The front wheel of a 1.1 kg classroom robot needs a carrier that pupils can unscrew from the body.

Take the body's flat front as datum. Two M3 screws come through it from behind, 16 mm apart, one above the other, and stand out 8 mm. Nobody can hold a nut in front. The wheel's axle runs crosswise 48 mm ahead of the datum, level with the midpoint between the screws. The wheel is 59 mm across and 23 mm wide over its hub. An 18 mm collar sits outside at each end of the axle, with a spigot 7.7 mm across and 1.7 mm long that needs an 8 mm hole.

In a hard stop the wheel may take the whole weight, 11 N, and in a turn about 2 N sideways. Yearly need: 2,000.

With the screws coming from behind, the carrier must hold its own threads. I choose a U of 2 mm aluminium 5052-H32, punched flat and folded over a mandrel, because the U is deep and narrow.

The inside is 24 mm wide, which leaves the 23 mm hub 0.5 mm on each side. The legs are 24 mm wide, end in a half round, and have the 8 mm holes 48 mm from the back.

The full weight gives 11 × 48 = 528 N mm. Two legs on edge resist it with 2 × 2 × 24²/6 = 384 mm³, so this load gives 1.4 MPa. If the fork tilts about its upper edge, 20 mm from the lower screw, that screw takes about 26 N.

Plain sheet would give an M3 thread four turns. Punching draws a collar at each hole and makes the thread 3.3 mm long, more than six turns. The screws' ends stay 11 mm clear of the wheel.

CAD program (OpenSCAD, mm):

```openscad
// Fork. Its back lies on the body's front at z = 0; z runs ahead and y up.

$fn = 96;

SHEET = 2;
BEND_R = 2;
BEND = BEND_R + SHEET;  // outside radius of every bend
GRID = 8;
LARGE_HOLE = 8;
STRIP = 24;  // width of the back and the legs
OMNI_Y = -48;  // the wheel's axle, counted rearward from the body's front
FORK_W = 28;
FORK_COLLAR_H = 1.3;
SIDES = [1, -1];
eps = 0.01;

// A channel's section, open-ended upward, with bottom corners of radius r about the bends' centres.
module channel(r, top) {
    web = FORK_W - 2 * BEND;
    hull() {
        for (s = SIDES)
            translate([s * web / 2, BEND]) circle(r);
        translate([-web / 2 - r, BEND]) square([web + 2 * r, top - BEND]);
    }
}

// The sheet's section across both bends, taller than the legs.
module folded() {
    top = -OMNI_Y + STRIP;
    difference() {
        channel(BEND, top);
        channel(BEND_R, top + eps);
    }
}

// A strip to a half round, with a large hole at the round's centre.
module round_tab(centre) {
    difference() {
        union() {
            translate([-STRIP / 2, -eps]) square([STRIP, centre + eps]);
            translate([0, centre]) circle(STRIP / 2);
        }
        translate([0, centre]) circle(LARGE_HOLE / 2);
    }
}

FORK_THREADS = [for (s = SIDES) [0, s * GRID, 0]];

module fork() {
    difference() {
        union() {
            intersection() {
                rotate([90, 0, 0])
                    linear_extrude(STRIP + 2, center = true) folded();
                rotate([90, 0, 90])
                    linear_extrude(FORK_W + 2, center = true) round_tab(-OMNI_Y);
            }
            for (p = FORK_THREADS)
                translate(p) cylinder(r = (3 + SHEET) / 2, h = SHEET + FORK_COLLAR_H);
        }
        for (p = FORK_THREADS)
            translate(p - [0, 0, eps])
                cylinder(r = 1.5, h = SHEET + FORK_COLLAR_H + 2 * eps);  // M3
    }
}

fork();
```
